A doubled fabric strap on a prosthetic ankle is tightened by hand and then held by friction round steel pins. Its two cut ends lie together as a tail, 20 mm wide and 1.54 mm thick in all. They need an end piece that keeps them together, stops fraying and gives thumb and finger a hold.

Only hand force reaches it. The tail lies over a motor, so nothing may stand more than 4 mm below the strap's middle plane. The piece moves with the leg, next to trousers, in rain and dust. At least 10 mm of strap should be held. Quantity: 12 a year.

With only hand force to carry and a dozen to make, this is a print in PA12: no tool, and tough enough to be dropped and trodden on.

The body is 17.5 x 24.5 x 5 mm, so it reaches 2.5 mm below the strap's middle. A blind slot, 12 mm deep, takes both ends. It is 20.6 mm wide and 1.94 mm high. A slot of 1.64 mm would leave only 0.1 mm over the doubled strap for glue. That is too little: a print in PA12 can be 0.3 mm off, and a slot of 1.34 mm does not let the ends in. The 1.94 mm slot leaves 0.1 mm at worst. It can also leave as much as 0.7 mm, so the glue must be one that fills gaps. Walls of about 1.5 mm remain above and below, but only 0.8 mm under the groove in the upper face. At the closed end, 5.5 mm of solid material covers the cut edges.

For grip, a rounded thumb tab runs 3 mm out over the mouth on the upper face, with a shallow groove behind it. The body narrows by 2 mm toward its closed end, and the long edges are rounded at 1.5 mm so that they do not catch on cloth. A square rim on the tab could still catch, so it is rounded at 0.5 mm, above and below. The tab lies 0.2 mm under the upper face, so that its round runs into the body's.

The model, in build123d:

```python
"""Strap clip. The grip on the strap's two ends; its origin is the middle of its mouth."""

from build123d import *

PLY_T = 0.75
PLY_GAP = 0.04
STRAP_HALF = 10
STRAP_T = 2 * PLY_T + PLY_GAP
CLIP = (17.5, 24.5, 5)
CLIP_DEPTH = 12
SLOT_PLAY = 0.4  # over the doubled strap: a print in PA12 can be 0.3 off
TAB_DROP, TAB_EDGE_R = 0.2, 0.5  # the tab lies so far under the upper face


def outline(plane, *corners):
    """A polygon of corners (u, v) or (u, v, radius)."""
    with BuildSketch(plane) as sketch:
        Polygon(*[c[:2] for c in corners], align=None)
        for u, v, r in (c for c in corners if len(c) == 3):
            fillet(sketch.vertices().sort_by_distance((u, v, 0))[0], r)
    return sketch.sketch


def both_sides(*corners):
    """The corners, and back along their mirror image in the first axis."""
    return [*corners, *[(c[0], -c[1], *c[2:]) for c in corners[::-1]]]


length, width, height = CLIP
with BuildPart() as part:
    with BuildSketch(Plane.XY.offset(-height / 2)):
        add(outline(Plane.XY, *both_sides((-length, width / 2 - 1, 4), (0, width / 2, 2))))
    extrude(amount=height)
    fillet(part.edges().group_by(Axis.Z)[0] + part.edges().group_by(Axis.Z)[-1], 1.5)
    # Thumb tab over the mouth, rounded before it joins the body, and the groove behind it, toward the closed end
    with BuildPart() as tab:
        with BuildSketch(Plane.XY.offset(STRAP_T / 2 + 0.3)):
            with Locations((-1.5, 0)):
                Ellipse(4.5, width / 2 - 3)
        extrude(amount=height / 2 - TAB_DROP - STRAP_T / 2 - 0.3)
        fillet(tab.edges().group_by(Axis.Z)[0] + tab.edges().group_by(Axis.Z)[-1], TAB_EDGE_R)
    with Locations((-4.5, 0, height / 2)):
        Box(1.6, STRAP_HALF * 2, 1.4, mode=Mode.SUBTRACT)
    Box(2 * CLIP_DEPTH, 2 * STRAP_HALF + 0.6, STRAP_T + SLOT_PLAY, mode=Mode.SUBTRACT)

result = part.part
```
